When a cleaning robot lifts its trailing wiper, the wiper must swing back to the middle and stay there. This part rides on the wiper's swinging plate and runs up into a V-shaped fork on the chassis.

Datum: a 10.3 mm hole in the plate, at its underside. Sizes in mm, with the wiper down.
1. The plate is 4 thick.
2. The fork is 6 thick, from 32 to 38 ahead of the hole. Its V opens downward at height 65.8, is 96 wide there and has flanks at 40°.
3. With the wiper down, the plate swings 30° each way about a post 105 ahead, and must pass below the fork.
4. Lifting turns everything 9° about an axis 280 ahead and 94 up.
5. Load at the fork: 200 N down, 170 N sideways.
6. Wet; 200 a year.

A round rod slides along both flanks at any swing angle, so I bend the whole part from 10 mm stainless 304 rod. It needs no tool of its own and no paint that the fork would rub off.

The stem stands in the plate's hole and is welded there. It rises until its axis is at 60, so its top at 65 passes 0.8 under the fork. One bend of 15 mm radius turns it forward, and it ends 42 ahead of the hole. Raised, the tip still stands out 1.6 beyond the fork's front face, so the rod reaches right across the fork's 6 mm.

The stem is worst loaded where it leaves the plate. Raised, it leans 9° forward, so the 200 N acts 43 ahead of that spot: 170 × 56 and 200 × 43 N·mm combine to 12.8 N·m, or 131 MPa in bending. The sideways load also twists the stem by 170 × 34 N·mm, or 29 MPa in shear, which brings the equivalent stress to 140 MPa. 304 yields at about 205.

The part in FreeCAD (millimetres):

```python
"""Centring finger. The plate's hole, at its underside, is at (0, 400, 80); ahead is -y and up is +z."""

import math

import FreeCAD as App
import Part
from FreeCAD import Vector

BEAM_Z = 48
BEAM_T = 4
BEAM_TOP = BEAM_Z + BEAM_T
CARRIER_TOP = BEAM_TOP + BEAM_T
ROLL_Y = 400
ROLL_RISE = 12
SWING_PLATE_Z = CARRIER_TOP + 2 * ROLL_RISE
FINGER_D = 10
FINGER_Z = 140
FINGER_TIP = 358
FINGER_R = 15
FINGER_PATH = [Vector(0, ROLL_Y, SWING_PLATE_Z), Vector(0, ROLL_Y, FINGER_Z), Vector(0, FINGER_TIP, FINGER_Z)]

bend_start = FINGER_PATH[1] - Vector(0, 0, FINGER_R)
bend_end = FINGER_PATH[1] - Vector(0, FINGER_R, 0)
bend_centre = FINGER_PATH[1] - Vector(0, FINGER_R, FINGER_R)
bend_mid = bend_centre + Vector(0, FINGER_R * math.sqrt(0.5), FINGER_R * math.sqrt(0.5))

path = Part.Wire([
    Part.LineSegment(FINGER_PATH[0], bend_start).toShape(),
    Part.Arc(bend_start, bend_mid, bend_end).toShape(),
    Part.LineSegment(bend_end, FINGER_PATH[2]).toShape(),
])
profile = Part.Wire([Part.makeCircle(FINGER_D / 2, FINGER_PATH[0])])
finger = path.makePipeShell([profile], True, False)

result = finger
Part.show(result)
```
